One insulating bar swings both contact arms of a 1000 V DC breaker. Datum (mm): the bar's axis, contacts just touching; x towards the contacts, y away from the panel, z from the middle.
- Bearings: Ø12 seats at the middle and both ends; case walls 65.7 apart.
- Wall between poles: 4.3 thick.
- Arms: 5 thick, z ±17.5, on Ø4×22 pins along the axis. Undersides at y −5; tails reach x −22.5. Each may turn 9° against its spring, then must stop.
- Contact springs: Ø7.5, 13 long, pressing the tails at x −13.5, y −3.
- Copper braids: 7.2 wide, welded to both sides of each arm's tail, from x −10.7 back.
- Drive pin: Ø4, right pole only, x 12.8, y 13.5.
- A steel lever leg sweeps above the bar at z 2.9–4.4.
- Steel frame: legs at z 4.5–6 and 29–30.5, cut out to Ø13 round the bar.
- Swing: 35.5°.
- Worst twist between poles: 2 Nm, with the left contact welded.
- Arc heat; 8 kV impulse between poles.
- 50,000 breakers a year, one bar each.

The bar ties two poles with 1000 V between them and works close to the arcs, so it is moulded in bakelite, which insulates, stays stiff when hot and doesn't melt.

Between the poles it is a solid 12 mm round. The 2 Nm twist gives 16 × 2000 / (π × 12³) = 6 MPa. The arm pins' holes start only 10 mm from the middle, so they don't weaken this part, and the case walls keep the pins in.

Each arm sits in a 16 mm wide block with a 5.2 mm slot. An 8 mm pocket holds the spring's foot, a sill carries the arm while open, and a lug under the tail's end stops it at 9 degrees. 

A 20 mm collar on each side of the middle wall locates the bar endways and lengthens the creepage path. The right one is only a half, as the lever's leg sweeps over it.

CAD program (FreeCAD, mm):

```python
"""Crossbar."""

import math

import FreeCAD as App
import Part
from FreeCAD import Vector

DRAFT = 0.5
POLE = 17.5
ARM_T = 5
TAIL = 13.5
BLOWN = 9
CRANK = Vector(12.8, 13.5, 0)
JOURNAL = 12
CONTACT_SEAT, CONTACT_L, PIN_HOLE = -16, 13, 4.15


def turned(point, angle):
    return App.Rotation(Vector(0, 0, 1), angle).multVec(point)


def outline(*corners):
    """A polygon of (x, y) or, for a rounded corner, (x, y, radius)."""
    points = [Vector(c[0], c[1], 0) for c in corners]
    ends, arcs = [], []
    for i, (corner, point) in enumerate(zip(corners, points)):
        if len(corner) == 3:
            r = corner[2]
            back = (points[i - 1] - point).normalize()
            ahead = (points[(i + 1) % len(points)] - point).normalize()
            half = back.getAngle(ahead) / 2
            first = point + back * (r / math.tan(half))
            last = point + ahead * (r / math.tan(half))
            middle = point + (back + ahead).normalize() * (r / math.sin(half) - r)
            ends.append((first, last))
            arcs.append(Part.Arc(first, middle, last).toShape())
        else:
            ends.append((point, point))
            arcs.append(None)
    edges = []
    for i, arc in enumerate(arcs):
        edges.append(Part.LineSegment(ends[i - 1][1], ends[i][0]).toShape())
        if arc:
            edges.append(arc)
    return Part.Face(Part.Wire(edges))


def disc(d):
    return Part.Face(Part.Wire([Part.Circle(Vector(0, 0, 0), Vector(0, 0, 1), d / 2).toShape()]))


def slab(profile, start, end):
    """A profile whose two flat sides have draft away from the parting at Y = 0."""
    prism = profile.translated(Vector(0, 0, start - 1)).extrude(Vector(0, 0, end - start + 2))
    sides = [(start, 0), (start + 0.6, 60), (end - 0.6, 60), (end, 0), (end - 0.6, -60), (start + 0.6, -60)]
    points = [Vector(-99, y, z) for z, y in sides]
    drafted = Part.Face(Part.makePolygon(points + points[:1])).extrude(Vector(198, 0, 0))
    return prism.common(drafted)


def pocket(x0, x1, z0, z1, bottom, top):
    """A rectangular pocket that widens towards the top, along Y."""
    g = (top - bottom) * math.tan(math.radians(DRAFT))
    return Part.makeWedge(x0, bottom, z0, z0 - g, x0 - g, x1, top, z1, z1 + g, x1 + g)


block = outline((17.8, 0), (17.6, 18.3, 4.6), (8.3, 18.3, 4.6), (6.5, 9.5, 4), (-7.9, 7.5, 5), (-8.1, -10), (-19.2, -10),
                (-19.1, -18.5, 3), (-6, -18.5, 3), (17.7, -8, 3))
near, far = (turned(Vector(x, CONTACT_SEAT + CONTACT_L, 0), BLOWN) + Vector(0, 10, 0) for x in (-18.5, -21.9))
lug = outline((-17.7, 0), (near.x, near.y), (far.x, far.y), (-21.3, 0), (-19, -5), (-17.7, -5))
half_disc = Part.Face(Part.Wire([
    Part.Arc(Vector(-10, 0, 0), Vector(0, -10, 0), Vector(10, 0, 0)).toShape(),
    Part.LineSegment(Vector(10, 0, 0), Vector(-10, 0, 0)).toShape(),
]))
slot = ARM_T / 2 + 0.1

body = slab(disc(JOURNAL), -32.5, 32.5)
for side in (-1, 1):
    x = side * POLE
    collar = disc(20) if side < 0 else half_disc  # the lever's hook passes over the right one
    body = body.fuse(slab(collar, side * 3.45 - 0.95, side * 3.45 + 0.95))  # collars locate it and lengthen the creepage
    body = body.fuse(slab(block, x - 8, x + 8))
    body = body.cut(pocket(-21, 9, x - slot, x + slot, -7.6, 20))
    body = body.cut(pocket(6, 20, x - slot - 0.1, x + slot + 0.1, -5, 20))  # the sill that the arm rests on
    depth = -10 - CONTACT_SEAT
    body = body.cut(Part.makeCone(4, 4 - depth * math.tan(math.radians(DRAFT)), depth,
                                  Vector(-TAIL, -10, x), Vector(0, -1, 0)))
    # stops the arm's tail when a fault blows it open
    body = body.fuse(slab(lug, x - 2.2, x + 2.2).translated(Vector(0, -10, 0)))
    # the case walls keep the arm pins in
    body = body.cut(Part.makeCylinder(PIN_HOLE / 2, 23, Vector(0, 0, side * 10), Vector(0, 0, side)))
body = body.cut(Part.makeCylinder(PIN_HOLE / 2, 33, CRANK))

result = body.removeSplitter()
Part.show(result)
```
